Each corner of a conveyor's stand ends in a short vertical post that links a levelling foot to the trestle's crossbar. Heights count from the post's lower end.

A foot plate, 60 × 30 × 12 mm, is held against the lower end by two M6 screws, 30 mm apart, that reach 13 mm into the post. An M12 foot stem comes up through the plate's centre and, with the foot wound fully in, rises 36 mm inside the post.

The crossbar, 60 mm wide and 30 mm high, butts on the inner face with its centre at 51 mm. Two M6 button heads, 30 mm apart, stand out of its end, and must be caught and tightened from outside. A plastic cap with two 5 mm pegs, 30 mm apart and 8 mm long, closes the top.

On an uneven floor one foot may carry 481 N, acting 15 mm outside the crossbar's end. The floor may be wet from cleaning. Make 48 a year.

The foot's stem needs a hollow centre, the crossbar's screw heads need slots, and both plate and cap need holes 30 mm apart. A 30 × 60 mm slotted profile in 6063-T6 has all of these, so the post is only sawn, drilled, tapped and anodised. The hollow between its two cells is about 19 mm across, and clears the M12 stem.

At the lower end both cores are tapped M6, 20 mm deep, for the plate's screws. At the top they stay plain at 5 mm, because the cap's pegs press into them.

Two 5.5 mm holes cross the post at 51 mm, in line with the crossbar's screws, and let a hex key through from outside. The foot's offset makes 481 × 0.015 = 7.2 N m. With the screws 15 mm from the crossbar's edge, that is 480 N, or 240 N on each head behind its 3 mm lips. The post is 96 mm long, which leaves 30 mm above the crossbar.

The model, in build123d:

```python
"""Post."""

from build123d import *

GRID = 30
PROFILE_R = 2
SLOT_MOUTH, SLOT_LIP, SLOT_WIDE, SLOT_SHOULDER, SLOT_FLOOR = 6.2, 3, 16.3, 5.4, 9.75
CORE_D, CORE_TAP, CORNER_VOID, WEB = 5, 20, 3.5, 2
KEY_HOLE = 5.5  # lets a hex key through to a screw head that lies in the slot
FOOT_PLATE_Z = 50
FOOT_PLATE_T = 12
POST_Z, POST_L = FOOT_PLATE_Z + FOOT_PLATE_T, 96
FOOT_BAR_Z = 113
Y = Vector(0, 1, 0)
Z = Vector(0, 0, 1)
SIDES = (-1, 1)
BASE = (Align.CENTER, Align.CENTER, Align.MIN)


def rod(d, start, way, length, mode=Mode.ADD):
    with Locations(Plane(start, z_dir=way)):
        Cylinder(d / 2, length, align=BASE, mode=mode)


def bore(d, start, way, depth):
    rod(d, start, way, depth, Mode.SUBTRACT)


def about(size):
    return -size / 2, size / 2


def grid(dx, dy):
    return [(a * dx / 2, b * dy / 2) for a in SIDES for b in SIDES]


def profile_section(cores, width):
    """One cell, or two along x, each round a core hole: a slot in every outer face, and a hollow between the cells."""
    half, face = width / 2, GRID / 2
    floor = SLOT_WIDE / 2 - SLOT_FLOOR + SLOT_SHOULDER
    flank = [(floor, -SLOT_FLOOR), (SLOT_WIDE / 2, -SLOT_SHOULDER), (SLOT_WIDE / 2, -SLOT_LIP), (SLOT_MOUTH / 2, -SLOT_LIP), (SLOT_MOUTH / 2, 1)]
    with BuildSketch() as section:
        RectangleRounded(2 * half, GRID, PROFILE_R)
        with Locations(*[Location((x, s * face), 90 - 90 * s) for x in cores for s in SIDES], *[Location((s * half, 0), -90 * s) for s in SIDES]):
            Polygon(*flank, *[(-x, y) for x, y in flank[::-1]], align=None, mode=Mode.SUBTRACT)
        with Locations(*grid(2 * (half - CORNER_VOID), GRID - 2 * CORNER_VOID)):
            Circle(CORNER_VOID / 2, mode=Mode.SUBTRACT)
        with Locations(*[(x, 0) for x in cores]):
            Circle(CORE_D / 2, mode=Mode.SUBTRACT)
        if len(cores) == 2:
            neck, belly = max(cores) - SLOT_WIDE / 2 - WEB, max(cores) - face + SLOT_FLOOR
            quarter = [(belly, floor), (neck, floor + belly - neck), (neck, face - WEB)]
            right = [(x, -y) for x, y in quarter[::-1]] + quarter
            Polygon(*right, *[(-x, -y) for x, y in right], align=None, mode=Mode.SUBTRACT)
    return section.sketch


WIDE = (about(GRID), 2 * GRID)


def tap_ends(kind, length, ends=(0, 1)):
    for x in kind[0]:
        for end in ends:
            bore(6, (x, 0, end * length), -Z if end else Z, CORE_TAP)


def key_holes(z):
    for x in WIDE[0]:
        bore(KEY_HOLE, (x, -GRID / 2, z), Y, GRID)


with BuildPart() as post:
    extrude(profile_section(*WIDE), POST_L)
    tap_ends(WIDE, POST_L, ends=(0,))
    key_holes(FOOT_BAR_Z - POST_Z)

result = post.part
```
